- The top plate of a survey drone's camera platform; everything below hangs from it.
- Datum: the middle of four gel mounts. X is across, Y forward.
- Mounts at X ±40, Y ±76 mm, 15 mm across, M4 female in their tops. Each pair stands on a 14 mm wide rail that runs across, 15 mm below the plate.
- If a mount tears, the camera must not drop onto the window, which lies 22 mm under the level lens, 14.4 mm under its rim at 30 degrees of pitch and 5.7 mm at 30 degrees of roll, as the lens sits 17.5 mm beside the roll axis.
- Hanger bracket underneath, 36 mm wide, with 3.4 mm holes at X ±10, Y -31 and -11.
- A 40 x 40 mm motor driver sticks on top, centred at Y 61.
- Height: 10 mm from mount tops to the shelf above, shared with leads.
- Load: 26 N (0.9 kg at 3 g), acting at Y 23.
- 60 needed a year.

Four mounts and one bracket call for an I shape: a 36 mm spine as wide as the bracket, and a 16 mm bar across each end. The bars lie right above the rails, so if the gel of a mount tears the plate is caught there. The M4 x 8 screws left in the mount's ends stand 5.5 mm up from the rail and 5 mm down from the plate. If their tips meet, that corner drops 4.5 mm, and even a rolled lens stays 1.2 mm off the window. But the other mounts are soft: if the tips slip past each other, the corner drops up to 9.5 mm, and at 3 g a rolled lens can land on the window. As drawn, the plate misses that need. The rails must get a stop 11 mm high beside each mount, under the bar. It ends the drop after 4 mm, which leaves 1.7 mm. In flight it stays clear of the plate, as the front mounts, at 2.2 N/mm, give 3.9 mm under 3 g.

It is 3 mm 6061, laser-cut flat. The bracket's four M3 threads are tapped in the plate itself, six turns each, so no nuts stand up among the leads.

Two slots, 20 mm wide, lighten the spine. The front one leaves 2 x 8 mm of metal. The front mounts carry 17 N, which 79 mm away gives 1.3 N m and 56 MPa there, against a yield of about 276. That slot stops short of the driver, which keeps a full surface to stick to. R8 fillets join spine and bars.

The model, in build123d:

```python
"""Payload plate. Lies on the dampers; should they ever tear, it comes to rest on their rails.

The middle of the four mounts, the brief's datum, is at X 28, Y -8 here. The plate's underside is on Z = 0.
"""

from build123d import *

TRIM_R = 2.5  # default corner radius of a window; this plate's slots set their own
CLEAR = {2.2: 2.6, 3: 3.4, 4: 4.5, 5: 5.5, 6: 6.6}  # clearance holes, by thread
PAYLOAD_THREADS = ((85, -84), (85, 68))
GIMBAL_AT = (28, 15, 227)
PAYLOAD_PLATE = (36, 16, 3)
DAMPER_X = 40
DAMPERS = [(GIMBAL_AT[0] + side * DAMPER_X, y) for side in (1, -1) for _, y in PAYLOAD_THREADS]
HANGER_SCREWS = ((10, -54), (10, -34))
CUT = Mode.SUBTRACT


def paired(points):
    return [(side * x, y) for side in (1, -1) for x, y in points]


def window(x0, x1, y0, y1, r=TRIM_R):
    with BuildSketch() as s:
        with Locations(((x0 + x1) / 2, (y0 + y1) / 2)):
            RectangleRounded(x1 - x0, y1 - y0, r) if r else Rectangle(x1 - x0, y1 - y0)
    return s.sketch


HANGER_TAPS = [(GIMBAL_AT[0] + x, GIMBAL_AT[1] + y) for x, y in paired(HANGER_SCREWS)]

(spine, bar, t), (x, y, _), (rear, front) = PAYLOAD_PLATE, GIMBAL_AT, (y for _, y in PAYLOAD_THREADS)
with BuildPart() as p:
    with BuildSketch() as s:
        add(window(x - spine / 2, x + spine / 2, rear, front, 0))
        with Locations((x, rear), (x, front)):
            SlotCenterToCenter(2 * DAMPER_X, bar)
        fillet(s.vertices().filter_by(lambda v: abs(abs(v.X - x) - spine / 2) < 0.01), 8)
        add([window(x - 10, x + 10, y0, y1, 9) for y0, y1 in ((rear + 2, y - 60), (y - 26, y + 14))], mode=CUT)
        with Locations(*DAMPERS):
            Circle(CLEAR[4] / 2, mode=CUT)
        with Locations(*HANGER_TAPS):
            Circle(1.5, mode=CUT)
    extrude(amount=t)

result = p.part
```
